A toy robot's foot rolls on two driven wheels, and this shaft joins them to their gear. From the middle of the gearcase, which is the datum, the case's walls run from 5.6 to 7 mm on both sides, with plain 3.2 mm holes that the shaft turns in. The wheels' hubs reach from 7.3 to 21 mm on both sides, with bores that narrow to 2.94 mm from 7.8 to 10.8 mm, and the tyres' middles are 17 mm out. Wheels and gear are acetal, and the hubs are 6 mm outside. The gear goes on from one end. Its bore is 3.44 mm for 2.6 mm, then widens to 5.1 mm for another 0.4 mm, and its narrow end must sit 1.8 mm from the datum. Each wheel carries up to 6 N and the gear brings 0.12 N m at most, at 190 rpm. Floors can be damp. With two feet a robot, 200,000 are needed a year.

At 200,000 a year, turning steps on every shaft wastes time and steel. Wire is cut to about 44 mm and its thicker middle is upset in a header, which shortens it to 42 mm, then knurls are rolled on its seats and the piece is nickel plated against damp.

The ends are 3 mm, a press fit in the hubs and a running fit in the case. The load acts 10.7 mm outside the case wall's middle: 6 N × 10.7 mm gives 24 MPa in bending, and 0.12 N m gives 23 MPa in torsion. Low-carbon steel has ample reserve.

The grip of smooth seats would have none. At 0.06 mm of interference a new hub presses on the shaft with about 28 MPa, but acetal relaxes to about a third of that over the years. With a friction of 0.2, a hub would then hold 9 MPa × 28 mm² × 0.2 × 1.5 mm, or 0.08 N m, and the gear about 0.1 N m, while either may have to carry 0.12 N m. So the seats have straight knurls of 24 ridges, rolled before plating: 3.1 mm over the tips from 7.8 to 10.8 mm on both sides, which still pass the case's holes and the gear's bore, and 3.6 mm over the tips from 2 to 4 mm under the gear, where the rolls clear cone and collar. The ridges stand 0.05 mm over the shaft and bite into the acetal. At 0.12 N m their flanks press on a hub with 80 N / (24 × 0.05 mm × 3 mm), or 22 MPa, and on the gear with 69 N / (24 × 0.05 mm × 2 mm), or 29 MPa, while acetal yields at about 60 MPa.

The gear needs a seat of its own. On a plain 3 mm shaft it would have to be forced along the whole wheel seat. The 3.5 mm seat, from 1.8 to 4.4 mm, lets it pass freely until the last moment, with a short cone to lead it on. A 4.8 mm collar, 0.9 mm thick, then stops it at the right place and nests in its recess. Chamfers of 0.3 mm start the wheels.

The part in FreeCAD (millimetres):

```python
"""Axle."""

import math
import FreeCAD as App
import Part
from FreeCAD import Vector

AXLE_D = 3
AXLE_L = 42
AXLE_SEAT, AXLE_COLLAR = 3.5, (4.8, 0.9)  # the gear passes freely over a wheel's seat to its own, and stops on the collar
GEAR_Z = -4.6
GEAR_W = 2.6
GEAR_STEP = 3.2
AXLE_GEAR_Z = GEAR_Z + 2 * GEAR_STEP
RIDGES, RIDGE_H = 24, 0.05  # of each rolled knurl: how many, and how far they stand over the shaft
KNURLS = ((AXLE_D, -10.8, -7.8), (AXLE_SEAT, 2, 4), (AXLE_D, 7.8, 10.8))  # the shaft's diameter, from, to: under a wheel, the gear and the other wheel


def turned(profile):
    """A solid of revolution: its profile is closed along the axis."""
    points = [Vector(r, 0, z) for r, z in [(0, profile[0][1]), *profile, (0, profile[-1][1])]]
    face = Part.Face(Part.makePolygon([*points, points[0]]))
    return face.revolve(Vector(0, 0, 0), Vector(0, 0, 1), 360)


def pin_profile(d, low, high, chamfer_by, steps=()):
    """Radius and height along a headed pin; steps: those of its thicker middle."""
    return [(d / 2 - chamfer_by, low), (d / 2, low + chamfer_by), *steps, (d / 2, high - chamfer_by), (d / 2 - chamfer_by, high)]


def axle_profile():
    (collar, thick), r, stop = AXLE_COLLAR, AXLE_D / 2, AXLE_GEAR_Z + GEAR_W
    seat = [(r, AXLE_GEAR_Z - 0.6), (AXLE_SEAT / 2, AXLE_GEAR_Z), (AXLE_SEAT / 2, stop), (collar / 2, stop), (collar / 2, stop + thick), (r, stop + thick)]
    return pin_profile(AXLE_D, -AXLE_L / 2, AXLE_L / 2, 0.3, seat)


def knurl_outline(d, z):
    """Ridges with flanks of about 45 degrees round a shaft of diameter d; their feet lie inside it."""
    tip = d / 2 + RIDGE_H
    spots = [(tip - 0.2 * (k % 2), math.pi * k / RIDGES) for k in range(2 * RIDGES)]
    points = [Vector(r * math.cos(angle), r * math.sin(angle), z) for r, angle in spots]
    return Part.Face(Part.makePolygon([*points, points[0]]))


piece = turned(axle_profile())
for d, low, high in KNURLS:
    piece = piece.fuse(knurl_outline(d, low).extrude(Vector(0, 0, high - low))).removeSplitter()

result = piece
Part.show(result)
```
